A motor's rotor has a laminated core with ten magnets of alternating polarity round it. Each end of the core needs a closing piece that keeps the magnets from sliding out, and from which material can be taken to balance the rotor to G6.3.

- Shaft at the core: 14.04 mm. At the front, a 17 mm collar backs the piece while the core is pressed on.
- The magnets lie between radius 18.65 and 21.5 mm, and their ends are flush with the core.
- The rotor is later pushed through a 44 mm stator bore.
- Free length at each end of the core: 3 mm.
- Speed up to 3,600 rpm, temperature up to 120 °C.
- Epoxy used for the magnets is available to hold it.
- The piece must not lead flux from magnet to magnet.
- 40,000 a year, two for each rotor.

Steel would join north to south across the magnets' ends, so the disc is brass. Brass is also heavy, which helps balancing: each cubic millimetre removed takes off 8.5 mg.

A plain ring does the whole job. The 42.6 mm rim covers the magnets' ends almost to their outer radius, yet stays 0.2 mm inside it, so the disc does not narrow the gap to the 44 mm bore. The 14.1 mm hole slips over the 14.04 mm shaft and still leaves the 17 mm collar a face to press on.

At 1 mm thick it takes a third of the free length. A compound die cuts bore and rim in one stroke, which keeps them concentric. That matters in a part meant to correct balance. Tumbling then takes off the burr.

The model, in CadQuery:

```python
"""Balancing disc. One at each end of the core: they shut the magnets in, and are the two planes in which the rotor is trimmed to G6.3."""

import cadquery as cq

BALANCE_D, BALANCE_BORE, BALANCE_T = 42.6, 14.1, 1

result = (
    cq.Workplane("XY")
    .circle(BALANCE_D / 2)
    .circle(BALANCE_BORE / 2)
    .extrude(BALANCE_T)
)
```
